- Stands on a clamp near a robot's tool and carries the clip that holds the tool's hose. It must turn freely, so that the hose can find its own direction.
- The clamp's top face is the datum. A shoulder screw comes up through it: shoulder 10 across, then 13 of M8 thread. With the screw tight, 0.2 of axial play remains.
- Round the screw the clamp's face is 48 wide and ends 22 from the screw's axis.
- The clip has a foot of 54 x 32 with one central M8 countersunk screw, and holds the hose 30 above that foot. The hose's axis belongs 92 above the datum.
- The hose pulls sideways with up to 120 N.
- Every gram counts against the robot's 6 kg payload.
- 300 a year; oil mist.

The hose belongs at 92 and the clip takes 30 of that, so the post is 62 high. It is round because it turns, and I make it from 6061-T6: about 0.08 kg, where steel would weigh 0.24. Black anodising gives the foot a hard face to turn on.

The pull tries to tip it: 120 × 92 = 11,000 N mm. A wide foot keeps the screw's share low. At 42 across it just fits the clamp's face, and the screw then holds about 11,000 / 20 = 550 N, little for an M8.

The foot is 8 high, and above it the post steps down to a neck 20 across, which saves weight. A solid 34 on a foot 22 high would weigh 0.17 kg, twice as much, for nothing: at its step the pull would bend it with 120 × 70 = 8,400 N mm, only 2 N/mm². At the bottom of the neck the pull bends with 120 × 84 = 10,100 N mm. Beside the lower tapped hole that gives 13 N/mm², still little for 6061-T6.

The top 8 of the post are 34 across. Inside the chamfer that leaves the clip a seat 30 across.

Both ends are tapped M8, 17 deep. The shoulder screw uses 13 of that, over one and a half diameters, which suits a thread in aluminium. The 0.2 of play keeps the foot free to turn.

The part in CadQuery (millimetres):

```python
"""Swivel post. It turns on the pivot screw in its foot. A hose holder is screwed to its top."""

import cadquery as cq

SWIVEL_THREAD = 8
SWIVEL_H = 62
PIVOT_THREAD = 13
SWIVEL_POST = [
    (0, 0), (20, 0), (21, 1), (21, 6), (19, 8),
    (10, 8), (10, SWIVEL_H - 8),
    (16, SWIVEL_H - 8), (17, SWIVEL_H - 7), (17, SWIVEL_H - 2), (15, SWIVEL_H), (0, SWIVEL_H),
]  # foot, neck, and a head that seats the holder

post = (
    cq.Workplane("XZ")
    .polyline(SWIVEL_POST)
    .close()
    .revolve(360, (0, 0), (0, 1))
    .faces("<Z")
    .workplane(origin=(0, 0, 0))
    .hole(SWIVEL_THREAD, PIVOT_THREAD + 4)
    .faces(">Z")
    .workplane(origin=(0, 0, SWIVEL_H))
    .hole(SWIVEL_THREAD, PIVOT_THREAD + 4)
)

result = post
```
